Our welding table has holes 50 mm apart, but frames come in any size, so the adjustable stops need a sliding carrier that lies flat on the table.

It holds a round stop by a 15.9 mm shank, 11 mm long. An M10 screw through a saddle presses the carrier down with 10 kN. The saddle reaches from 10 mm behind the screw's axis to 20 mm ahead, with 25.5 mm between its guiding flanges. It lets the stop come within 30 mm of the screw; from there the stop must slide out at least 50 mm.

The work is 25 mm square tube. It touches the stop 12.5 mm from its axis and should lie partly on the carrier, level with separate rests 11.5 mm high. It can push the stop toward the screw with 2 kN, 12.5 mm above the carrier. Two people carry the table with its kit, so keep it light. Plan for 12,000 a year.

A flat bar with a hole for the stop and a slot for the screw gives continuous adjustment. The slot is 90 x 16 mm and starts 12 mm behind the stop's axis. The screw can stand up to 97 mm from the stop, which gives 67 mm of travel, more than one pitch.

The bar is 25 mm wide, with 0.5 mm of play in the saddle, and 135 mm long. Its nose extends 28 mm past the stop's axis, so 15.5 mm of it lies under the tube. Stock 12 mm thick is faced to 11.5 to match the rests. The hole is reamed to 16 mm.

The slot leaves two sides of 4.5 mm. At 2 kN they see 2 kN x 18.25 mm / 192 mm³ = 190 MPa in bending, plus 20 in compression. That calls for 6061-T6, which yields at about 240; softer aluminium would bend. The bar weighs 55 g, about a third of a steel one.

The part in CadQuery (millimetres):

```python
"""Stop bar."""

import cadquery as cq

HOLE_D = 16
LIFT = 11.5  # bars and rests carry the work at this height
BAR_W, BAR_R, BAR_NOSE, BAR_TAIL = 25, 1.5, 28, 107  # nose and tail from the stop's axis
BAR_STOCK = 12  # stock flat, faced down to the height of the rests
SLOT_L, SLOT_FROM = 90, 12

bar = (
    cq.Workplane("XY", origin=(-BAR_TAIL, 0, 0))
    .box(BAR_TAIL + BAR_NOSE, BAR_W, BAR_STOCK, centered=(False, True, False))
    .edges("|X")
    .fillet(BAR_R)
)
facing = cq.Workplane("XY", origin=(0, 0, LIFT)).box(
    4 * BAR_TAIL, 2 * BAR_W, BAR_STOCK, centered=(True, True, False)
)
openings = (
    cq.Workplane("XY")
    .circle(HOLE_D / 2)  # system 16, takes a plain stop
    .moveTo(-SLOT_FROM - SLOT_L / 2, 0)
    .slot2D(SLOT_L, HOLE_D)
    .extrude(LIFT)
)

result = bar.cut(facing).cut(openings)
```
